A fan cools the inside of a stage light. Without a partition, it would draw its own warm air back in. This part is that partition, at the fan's intake side. Positions are from the beam's axis.

- Fan: 80 mm square with a 76 mm bore, centred at y = -10. M3 screws on a 71.5 mm square also hold a wire guard on top.
- Housing: a round wall of 81.2 mm radius at this place; its air inlets begin just behind.
- Three mains wires of 2.2 mm pass on the +x side, and eleven thin low-voltage wires on the -x side. The two groups must stay apart.
- Mains wiring nearby: the part must not feed a flame or conduct.
- 10,000 a year.

The part carries no load beyond the fan's small pressure, but it sits among mains wires. Flame-retardant polycarbonate sheet, 1 mm thick, insulates and is stiff enough when clamped under the fan's screws. A steel-rule die cuts it flat in one stroke, which needs no mould.

Its radius is 80.5 mm, which leaves 0.7 mm to the housing for assembly. That ring of leakage is about 2π × 81 × 0.7 = 360 mm², 8 per cent of the fan's bore. The wire holes add about as much again, so some air still turns back.

The air hole is 76 mm, equal to the bore, and doesn't throttle it. It is set 10 mm below the centre with the fan. Two 16 mm wire holes, 60 mm out on either side, keep mains and low voltage 104 mm apart, edge to edge.

CAD program (FreeCAD, mm):

```python
"""Baffle. Parts the fan's intake from its outflow, so that the air goes in at the rear and out at the front."""

import FreeCAD as App
import Part
from FreeCAD import Vector

M3_CLEAR = 3.4
SINK_Y = -10
FAN = 80
FAN_HOLES = 71.5
BAFFLE_R, BAFFLE_T, WIRE_X, WIRE_D = 80.5, 1, 60, 16  # one hole for the mains wires, one for the others


def hole(x, y, d):
    return Part.makeCylinder(d / 2, BAFFLE_T + 2, Vector(x, y, -1))


holes = [hole(0, SINK_Y, FAN - 4)]
for x in (-FAN_HOLES / 2, FAN_HOLES / 2):
    for y in (-FAN_HOLES / 2, FAN_HOLES / 2):
        holes.append(hole(x, SINK_Y + y, M3_CLEAR))
for x in (WIRE_X, -WIRE_X):
    holes.append(hole(x, 0, WIRE_D))

result = Part.makeCylinder(BAFFLE_R, BAFFLE_T).cut(holes)
Part.show(result)
```
